Two lever arms guide a vibrating tray, and at each end they turn on an elastic bush that also damps the tray. Design the elastic part. Measured from the bush's middle, it sits on a steel sleeve 12 mm across that reaches 14 mm to each side, where the arms are clamped against it. Outside, it is pressed into a 19 mm bore through a lug 25 mm wide, with a 1 mm lead-in. The arms swing 1.2° each way 60 times a second, and at most 1.9°. In normal running they load the bush with about 500 N across its axis, reversing, and it should yield little in that direction. It must not rub on the arms. Dry air, no oil; 1,200 a year.

Nothing may slide at 60 cycles a second, so the rubber itself twists. At 1.9°, or 0.033 rad, the bore moves 0.32 mm round a wall of 3.5 mm. The shear is greatest at the sleeve: 2 × 0.033 / (1 − (12/19)²), which is only 11%. Natural rubber suits this: it stands repeated flexing well, and there is no oil to attack it. I choose 70 Shore A to keep the bush stiff across its axis.

It is compression moulded and bonded onto the sleeve. The free diameter is 19.8 mm, so pressing it in squeezes the wall by 0.4 mm and holds it without glue.

The squeezed rubber has to go somewhere. A plain cylinder 24 mm long would grow to about 27.4 mm, and its bulging ends would reach the arms, 28 mm apart. So the ends are coned, 24 mm long at the sleeve and 20 mm at the rim, and fill out to about the lug's 25 mm.

CAD program (FreeCAD, mm):

```python
"""Torsion rubber."""

import FreeCAD as App
import Part
from FreeCAD import Vector

RUBBER_D, RUBBER_GRIP = 19, 0.8  # the bore, and how much larger the free rubber is; 70 Shore A, since softer rubber lets the tray pitch
RUBBER_LS = (24, 20)  # free, at the sleeve and at the rim: pressed in, its cones fill out level with the lug, clear of the arms
RUBBER_EDGE = 0.5
SLEEVE_D = 12


def other_hand(corners):
    return [(x, -z) for x, z in corners[::-1]]


def turned(*corners):
    """Revolve a half section (radius, z)."""
    points = [Vector(x, 0, z) for x, z in corners]
    face = Part.Face(Part.makePolygon(points + points[:1]))
    return face.revolve(Vector(0, 0, 0), Vector(0, 0, 1), 360)


sleeve, rim, (bond, band) = SLEEVE_D / 2, (RUBBER_D + RUBBER_GRIP) / 2, (length / 2 for length in RUBBER_LS)
end = [(rim, band), (sleeve + RUBBER_EDGE, bond), (sleeve, bond)]
rubber = turned(*other_hand(end), *end)
rim_edges = [e for e in rubber.Edges if isinstance(e.Curve, Part.Circle) and abs(e.Curve.Radius - rim) < 1e-6]
rubber = rubber.makeFillet(RUBBER_EDGE, rim_edges)

result = rubber
Part.show(result)
```
